A rack holds ten cutters upright for a spindle that fetches and returns them by itself. Design the holder for one cutter.

- The cutter is 38 mm long with a 3.175 mm shank. A plastic collar, 7.5 mm in diameter and 5 mm high, starts 16 mm above the tip.
- The tip points down and must touch nothing.
- The collet comes down onto the collar's top face, so the holder must stay below that face.
- The spindle may arrive a few tenths of a millimetre off centre.
- The cutter must stay put while the rack starts and stops, yet come away with a straight pull of less than 30 N.
- The rack is a 12 mm bar with M8 threads right through, at 41.5 mm pitch, lying on a plate.
- Glass-fibre dust; 1,000 a year.

The collar is the only place to grip, so the holder is a springy cup. Acetal slides well and bends without cracking. At 1,000 a year I turn it from rod rather than pay for a mould.

The cup is 7.3 mm wide for the 7.5 mm collar. Two crossed slits, 1 mm wide and 19 mm deep, leave four fingers that each give 0.1 mm. I estimate a grip of about 15 N, to be tested. A 15° lead-in opens the mouth to 8.1 mm and guides an off-centre cutter.

The cup is 4 mm deep, so the 5 mm collar stands 1 mm proud for the collet. Below it a 6 mm well leaves 1.8 mm under the tip.

The body tapers from 18 to 10.5 mm, thick at the fingers' roots and thin at their tips. Its M8 stud is 11.5 mm long and stops short of the plate. A neck under the shoulder lets it seat.

CAD program (OpenSCAD, mm):

```openscad
// Tool holder.

$fn = 96;
eps = 0.01;

HOLDER_D = 18;
HOLDER_TIP = 10.5;
HOLDER_H = 22;
HOLDER_RIM = 4;
HOLDER_STUD = 8;
HOLDER_STUD_L = 11.5;
HOLDER_NECK = 6.2;
HOLDER_NECK_L = 2.5;
CUP_D = 7.3;
CUP_DEEP = 4;
WELL_D = 6;
WELL_DEEP = 20;
SLIT_W = 1;
SLIT_DEEP = 19;
CUP_LEAD = 1.5;  // the cup's lead-in
CUP_TAPER = 2 * tan(15);

// A solid of revolution through (diameter, place along the axis).
module turned(profile) {
    rotate_extrude()
        polygon([for (p = profile) [p[0] / 2, p[1]]]);
}

HOLDER_STUD_PROFILE = [
    [HOLDER_STUD - 2, -HOLDER_STUD_L],
    [HOLDER_STUD, 1 - HOLDER_STUD_L],
    [HOLDER_STUD, -HOLDER_NECK_L],
    [HOLDER_NECK, -HOLDER_NECK_L],
    [HOLDER_NECK, 0]
];
HOLDER_CONE_PROFILE = [
    [HOLDER_D, 0],
    [HOLDER_D, HOLDER_RIM],
    [HOLDER_TIP, HOLDER_H]
];

cup = HOLDER_H - CUP_DEEP;
well = HOLDER_H - WELL_DEEP;

module holder() {
    difference() {
        turned(concat(
            [[0, -HOLDER_STUD_L]],
            HOLDER_STUD_PROFILE,
            HOLDER_CONE_PROFILE,
            [
                [CUP_D + CUP_TAPER * CUP_LEAD, HOLDER_H],
                [CUP_D, HOLDER_H - CUP_LEAD],
                [CUP_D, cup],
                [WELL_D, cup],
                [WELL_D, well],
                [0, well - 0.3 * WELL_D]
            ]
        ));

        // two slits leave four fingers that grip the tool's collar
        for (turn = [0, 90])
            rotate([0, 0, turn])
                translate([-HOLDER_D, -SLIT_W / 2, HOLDER_H - SLIT_DEEP])
                    cube([2 * HOLDER_D, SLIT_W, SLIT_DEEP + eps]);
    }
}

holder();
```
